An overhead hoist picks up a wafer carrier by this piece. The hoist's standard fixes its outline; datum is its centre, y rearward, in mm.

- 142 square, at most 8 thick, corners cut 13 each way.
- 90 degree V notches, 12 wide at the edge: front x = -30, 0, 50; right y = -30, 0; rear x = -50, 0; left y = 0.
- Slots 10 wide and 11 deep in the left and right edges at y = ±47.
- Centre hole for the hoist's cone: 44 across at the top, 35 at the underside.

Fingers lift under the rim. Below, two posts, 16 × 76, stand at x = ±35 with M4 countersunk screws at y = ±30; no head may stand above the top face. The proof lift is 360 N. It is washed at 60 °C, and 1,200 are needed yearly.

The outline and cone are given, so my choices are thickness, relief and screw seats. I use the full 8 mm allowed, in 6063-T6 flat bar milled in two set-ups and anodised black.

The fingers bear near the edge and the cone needs its full depth, but the metal between does little. A recess 110 mm square and 3 deep takes out about 80 g. It leaves a 16 mm rim at full thickness, apart from the notches, and a 53 mm boss around the cone.

Rim and boss close the recess in, and without a drain about 30 ml of wash water stays there. Four 6 mm holes through the recess floor at x = ±48, y = ±44 let it out; they pass about 5 mm outside the posts' corners.

The four screws sit on the 5 mm recess floor. Their countersinks are widened so that the heads lie another 0.7 lower, 3.7 mm under the top face, where the hoist cannot touch them. About 2 mm of straight hole remains below each countersink; each screw carries only 90 N. Recess corners have a 6.5 mm radius for the cutter.

The part in FreeCAD (millimetres):

```python
"""Hoist flange."""

import math

import FreeCAD as App
import Part
from FreeCAD import Vector

SIDES = (-1, 1)
EDGE = 0.6
M4 = 4
CLEAR = {M4: 4.5}
CSK_HEAD = {M4: 8.96}  # ISO 10642
CORNER_R = 3
POST_X = 35
POST_SCREW_Y = 30
FLANGE_SCREWS = [(a * POST_X, b * POST_SCREW_Y) for a in SIDES for b in SIDES]
FLANGE_W, FLANGE_T, FLANGE_CORNER = 142, 8, 13
RECESS_W, RECESS_H, RECESS_R, BOSS_D = 110, 3, 6.5, 53
DRAIN_D, DRAINS = 6, [(a * 48, b * 44) for a in SIDES for b in SIDES]  # just outside the posts
CONE_D, CONE_BORE = 44.2, 35
VEE_NOTCH, U_NOTCH_AT, U_NOTCH_W, U_NOTCH_L, U_NOTCH_R = 6, 47, 10, 11, 4
VEE_NOTCHES = [(-30, 0, 50), (-30, 0), (0, 50), (0,)]  # anticlockwise along the front, right, rear and left edges
SCREW_SINK = 0.7


def flange_outline():
    half, corners = FLANGE_W / 2, []
    for side, vees in enumerate(VEE_NOTCHES):
        turn = App.Rotation(Vector(0, 0, 1), 90 * side)
        notches = [[(u - VEE_NOTCH, 0, 0), (u, VEE_NOTCH, CORNER_R), (u + VEE_NOTCH, 0, 0)] for u in vees]
        for u in (-U_NOTCH_AT, U_NOTCH_AT) if side % 2 else ():
            a, b = u - U_NOTCH_W / 2, u + U_NOTCH_W / 2
            notches.append([(a, 0, 0), (a, U_NOTCH_L, U_NOTCH_R), (b, U_NOTCH_L, U_NOTCH_R), (b, 0, 0)])
        for u, inset, r in [(FLANGE_CORNER - half, 0, 0), *sum(sorted(notches), []), (half - FLANGE_CORNER, 0, 0)]:
            at = turn.multVec(Vector(u, inset - half, 0))
            corners.append((at.x, at.y, r))
    return corners


def outline(corners):
    """A polygon with rounded corners."""
    points = [Vector(x, y, 0) for x, y, r in corners]
    bends = []  # start, middle and end of each corner
    for i, at in enumerate(points):
        r = corners[i][2]
        if not r:
            bends.append((at, None, at))
            continue
        back = (points[i - 1] - at).normalize()
        ahead = (points[(i + 1) % len(points)] - at).normalize()
        half_angle = back.getAngle(ahead) / 2
        setback = r / math.tan(half_angle)
        middle = at + (back + ahead).normalize() * (r / math.sin(half_angle) - r)
        bends.append((at + back * setback, middle, at + ahead * setback))
    edges = []
    for i, (start, middle, end) in enumerate(bends):
        edges.append(Part.LineSegment(bends[i - 1][2], start).toShape())
        if middle is not None:
            edges.append(Part.Arc(start, middle, end).toShape())
    return Part.Face(Part.Wire(edges))


flange = outline(flange_outline()).extrude(Vector(0, 0, FLANGE_T))

floor = FLANGE_T - RECESS_H
w = RECESS_W / 2
recess = outline([(-w, -w, RECESS_R), (w, -w, RECESS_R), (w, w, RECESS_R), (-w, w, RECESS_R)])
recess = recess.extrude(Vector(0, 0, RECESS_H)).translated(Vector(0, 0, floor))
recess = recess.cut(Part.makeCylinder(BOSS_D / 2, RECESS_H, Vector(0, 0, floor)))
flange = flange.cut(recess)

top_edges = [e for e in flange.Edges if e.CenterOfMass.z > FLANGE_T - 0.001]
flange = flange.makeChamfer(EDGE, top_edges)

flange = flange.cut(Part.makeCone(CONE_BORE / 2, CONE_D / 2, FLANGE_T))

sink_r = CSK_HEAD[M4] / 2 + SCREW_SINK
for x, y in FLANGE_SCREWS:
    flange = flange.cut(Part.makeCylinder(CLEAR[M4] / 2, FLANGE_T + 2, Vector(x, y, -1)))
    # 90 degree countersink: as deep as its radius
    flange = flange.cut(Part.makeCone(sink_r, 0, sink_r, Vector(x, y, floor), Vector(0, 0, -1)))

# Wash water leaves the recess through its floor
for x, y in DRAINS:
    flange = flange.cut(Part.makeCylinder(DRAIN_D / 2, FLANGE_T + 2, Vector(x, y, -1)))

result = flange
Part.show(result)
```
